A 230 V, 10 A mains inlet stands in the connection bay of a load bank, where crews put their hands to plug in the cord. This part holds the inlet in front of an earthed steel plate and keeps fingers off its live rear. The datum is the centre of the wire hole in the plate.

- Inlet: IEC C14, facing forward, centred on the datum. Its body is 27 × 19.5, with M3 screws 40 apart, side by side. Its tabs end 25 behind its mounting face.
- Its wires leave through the plate, by a grommet in a 28 mm hole.
- The plate has M5 threads 47 to the left and right.
- The closed hatch is 158 in front of the plate; plug and cord need 100 of that.
- Gaps into the live space: 3 at most. Exposed metal must be earthed.
- Room on the plate: 124 wide, 64 high.
- The plug is pushed and pulled by hand.
- 60 a year.

With the plate as its back, the bracket becomes a closed box round the live tabs. It starts as a hat of 2 mm galvanised steel, laser cut, with a crown 70 wide and feet of 22. Both open ends of the crown are then folded down as flaps. These stop 1 short of the plate. At their bends they are 62 wide, which leaves up to 2.8 at either side, inside the limit of 3. In the last 4 above the plate, though, the walls bend out into the feet, and at that width the gap would grow to 3.9 at the flaps' lower corners, 0.9 too much. So below their bends the flaps are 66 wide, which leaves 2 along the straight walls and 2.4 at those corners.

Steel is right here because it is earthed through the plate, so a loose live wire would blow the supply's protection instead of leaving the box live.

The crown stands 45 off the plate. The inlet's tabs reach back 25, so 20 remains for the wires to turn into the grommet, and 158 − 45 = 113 is left for the plug and cord.

The cutout is 27.5 × 20, which gives the inlet's body 0.5 of play. Holes of 4.2 beside it take press-in M3 nuts, as nobody can hold a nut inside the box. One 5.5 hole in each foot meets the plate's threads.

The model, in build123d:

```python
"""Inlet bracket. A box that the plate shuts: the inlet's live tabs lie inside, and its wires leave through the plate.

Drawn lying on its back: the origin is the centre of the wire hole, on the plate's front face; z points forward from the plate, and y up.
FRONT and BACK are so the bracket's lower and upper ends."""

from itertools import pairwise
from build123d import *

BACK = Vector(0, 1, 0)
UP = Vector(0, 0, 1)
FRONT = Vector(0, -1, 0)


def both(v):
    return [-v, v]


def grid(us, vs):
    return [(u, v) for v in vs for u in us]


PLATE = 2
CLEAR = {3: 3.4, 4: 4.5, 5: 5.5, 6: 6.6, 8: 9, 10: 11, 12: 13.5}
CLINCH = {3: (4.2, 6.3, 1.5), 4: (5.4, 7.9, 2), 5: (6.4, 8.7, 2), 6: (8.7, 11, 4)}  # shank, body, height
HAT_H = 45
HAT_FOOT = 22
INLET_W = 70
INLET_H = 54
INLET_CUTOUT, INLET_SCREWS = (27.5, 20), grid(both(20), [0])  # IEC 60320 C14


def bend_radius(t):
    """Inside: 2, or the sheet's thickness if that is more."""
    return max(t, PLATE)


def setback(t):
    return bend_radius(t) + t


def hat_feet(x, z, crown, dzs=(0,)):
    return [(x + dx, z + dz) for dx, dz in grid(both(crown / 2 + HAT_FOOT / 2 + 1), dzs)]


CUT, MIDDLE = Mode.SUBTRACT, ((0, 0),)


def pull(sketch, plane, start, end, mode):
    """Extrudes a sketch between two levels over a plane, into the part that is being built."""
    extrude(plane.offset(min(start, end)) * sketch.sketch, abs(end - start), dir=plane.z_dir, mode=mode)


def slab(w, h, start, end, at=MIDDLE, r=0, mode=Mode.ADD, plane=Plane.XY):
    """An extruded rectangle at each spot, with corners of radius r."""
    with BuildSketch() as sketch:
        with Locations(*at):
            RectangleRounded(w, h, r) if r else Rectangle(w, h)
    pull(sketch, plane, start, end, mode)


def disc(d, start, end, at=MIDDLE, mode=Mode.ADD, plane=Plane.XY):
    with BuildSketch() as sketch:
        with Locations(*at):
            Circle(d / 2)
    pull(sketch, plane, start, end, mode)


def outline(corners):
    """A polygon; a third number rounds that corner."""
    with BuildSketch() as sketch:
        Polygon(*[corner[:2] for corner in corners], align=None)
        for u, v, r in (corner for corner in corners if len(corner) == 3):
            fillet(sketch.vertices().sort_by_distance((u, v, 0))[0], r)
    return sketch


def prism(corners, start, end, mode=Mode.ADD, plane=Plane.XY):
    pull(outline(corners), plane, start, end, mode)


def holes(d, at=MIDDLE, start=-10, end=10, plane=Plane.XY):
    disc(d, start, end, at, CUT, plane)


def strip(path, t, start, end, plane=Plane.XZ):
    """Sheet that is folded square along this middle line."""
    points, r = [Vector(p) for p in path], bend_radius(t)
    lefts = [UP.cross(b - a).normalized() * t / 2 for a, b in pairwise(points)]
    sides = []
    for side in (1, -1):
        bends = [(*tuple(p + (a + b) * side)[:2], r if side * a.cross(b).Z > 0 else r + t) for p, (a, b) in zip(points[1:], pairwise(lefts))]
        sides += [tuple(points[0] + lefts[0] * side)[:2], *bends, tuple(points[-1] + lefts[-1] * side)[:2]][::side]
    prism(sides, start, end, plane=plane)


def flange(way, reach, length, depth, t, middle=(0, 0)):
    """Folds an edge of a sheet that lies under z = 0 down, or up if the depth is negative; reach is to the outer face."""
    strip([(reach - setback(t) - t, -t / 2), (reach - t / 2, -t / 2), (reach - t / 2, -depth)], t, *both(length / 2), Plane(middle, way, way.cross(UP)))


def hat(crown, height, foot, length, t):
    """Stands on z = 0, with its feet along x."""
    half = [(crown / 2 + foot, t / 2), ((crown - t) / 2, t / 2), ((crown - t) / 2, height - t / 2)]
    strip([*half, *[(-u, v) for u, v in reversed(half)]], t, *both(length / 2))


def lips(crown, height, length, depth, t):
    """Folds both open ends of a hat's crown down."""
    for way in (FRONT, BACK):
        flange(way, length / 2 + setback(t), crown - 2 * setback(t), depth, t, (0, 0, height))


with BuildPart() as bracket:
    hat(INLET_W, HAT_H, HAT_FOOT, INLET_H, PLATE)
    lips(INLET_W, HAT_H, INLET_H, HAT_H - 1, PLATE)
    # Below their bends the flaps are as wide as the room between the walls, to keep the gaps small where the walls bend out into the feet
    slab(INLET_W - 2 * PLATE, PLATE, 1, HAT_H - setback(PLATE), grid([0], both(INLET_H / 2 + setback(PLATE) - PLATE / 2)))
    holes(CLEAR[5], hat_feet(0, 0, INLET_W))
    slab(*INLET_CUTOUT, 0, HAT_H, r=2, mode=CUT)  # cut-out for a C14 inlet
    holes(CLINCH[3][0], INLET_SCREWS, 0, HAT_H)

result = bracket.part
```
